Between the deck of a folding machine's bed and its hardened table bar there is a gap, which this part fills so that the clamping force goes straight down. Taking the bend line as datum, with y to the rear, the deck's top is 85 mm below the table and starts at y = 30. The bar's underside is 30 mm below the table and spans y = 0 to 130. Hinge blocks stand at x = ±1610. The bar is held by sixteen M12 screws at y = 80, 200 mm apart from x = −1500 to 1500, which reach 19 mm below it. In front, the apron's rear face rests at y = 24 and only swings away. Fingers press on the bar with 280 kN over 3200 mm, as far forward as y = 1. The yearly need is 60.

A solid bar is the plainest way to carry 280 kN over a 55 mm height, and it needs no seams inside. I saw it from S355 flat bar to 3220 mm, the distance between the hinge blocks, and weld it to the deck.

It runs from y = 30 to 130. The front face keeps 6 mm from the apron, and the rear one supports the table bar to its back edge.

The fingers press up to 29 mm in front of the riser, so the table bar tries to tip over its front edge. The screws sit 50 mm behind that edge and share 280 × 29/50 = 162 kN, about 10 kN each, which M12 carries easily. Their threads are 24 mm deep for the 19 mm that the screws reach in.

Welding pulls the bar out of true, so its top is milled level and tapped only after the frame has been annealed.

CAD program (OpenSCAD, mm):

```openscad
// Bed riser. z counts up from the deck's top, 85 below the bend line; x and y are the brief's.

$fn = 96;

eps = 0.01;

FOLD_Z = 900;
PITCH = 1.75;  // M12
CORE = 10.2;  // tap drill
DECK_Z = 815;
DECK_Y = [30, 350];
BED_BAR_W = 130;
BED_BAR_T = 30;
BED_SCREWS = [for (k = [0:15]) [200 * k - 1500, 80]];
BLOCK_X = [1610, 1680];

height = FOLD_Z - BED_BAR_T - DECK_Z;

module block(x, y, z) {
    translate([x[0], y[0], z[0]])
        cube([x[1] - x[0], y[1] - y[0], z[1] - z[0]]);
}

// Holes that go down from places in the top face.
module drill(d, places, depth) {
    for (p = places)
        translate([p[0], p[1], height - depth])
            cylinder(d = d, h = depth + eps);
}

// A blind thread, drilled three pitches deeper.
module tap(d, places, depth) {
    drill(d, places, depth);
    drill(CORE, places, depth + round(3 * PITCH));
}

difference() {
    block([-BLOCK_X[0], BLOCK_X[0]], [DECK_Y[0], BED_BAR_W], [0, height]);
    tap(12, BED_SCREWS, 24);
}
```
